The upper of two turntable plates turns on a fixed 5 mm dowel, 9 mm above a lower disc of 85 mm diameter. With the dowel as datum and x to the rear, a 5 mm crank pin passes through at (-17.5, -33) and is fixed in both plates; a ram pushes it 7.3 mm above this one, which so takes 35 N, or 78 N in a shove. Two upright tower plates, 3 mm thick, cross at y = ±22.5 and are slotted at this height from x = 4 forward. Two more uprights on the x axis, front and rear, tie the discs together and are slotted from radius 30 inward. A learner glues it up. The run is 20,000 a year.

Everything fixed to this plate is an upright that crosses it, so it is a flat disc of 3 mm plywood with halving slots, routed in one go. It matches the lower disc's 85 mm, which leaves 2.6 mm of wood outside the crank pin's hole.

Slots for the tower plates start at x = 4 and run out at the rear rim, so the disc slides onto the tower from the front. The two on the x axis start at radius 30 and run out front and rear. All are 3.2 mm wide for glue, with round reliefs at the floor.

The centre hole is 5.4 mm to run on the dowel. The crank pin's is 5.1 mm for glue, and 35 N on 5 x 3 mm of wood is only 2.3 MPa.

The model, in OpenSCAD:

```openscad
// Upper disc.

$fn = 96;

PLY = 3;  // sanded to 0.1
GLUE_HOLE = 5.1;  // for a glued dowel
RUN_HOLE = 5.4;
GLUE_SLOT = 3.2;
RELIEF = 0.8;
DISC_D = 85;
CRANK_AT = [-17.5, -33];
CONNECTOR_HALVING = 30;
TOWER_Y = 22.5;  // middle of each plate
TOWER_HALVING = 4;

// Clears a square inside corner whose open side lies toward angle.
module relieve(corner, angle) {
    translate(corner)
        rotate(angle)
            translate([RELIEF - 0.01, 0])
                circle(r = RELIEF);
}

// A halving slot, from the middle of its floor out toward angle.
module notch(floor_at, angle, depth, width = GLUE_SLOT) {
    translate(floor_at)
        rotate(angle) {
            translate([0, -width / 2])
                square([depth, width]);
            for (side = [1, -1])
                relieve([0, side * width / 2], -side * 45);
        }
}

linear_extrude(height = PLY)
    difference() {
        circle(d = DISC_D, $fn = 360);
        for (way = [0, 180])
            notch(CONNECTOR_HALVING * [cos(way), sin(way)], way, DISC_D);
        for (side = [1, -1])
            notch([TOWER_HALVING, side * TOWER_Y], 0, DISC_D);
        circle(d = RUN_HOLE);
        translate(CRANK_AT)
            circle(d = GLUE_HOLE);
    }
```
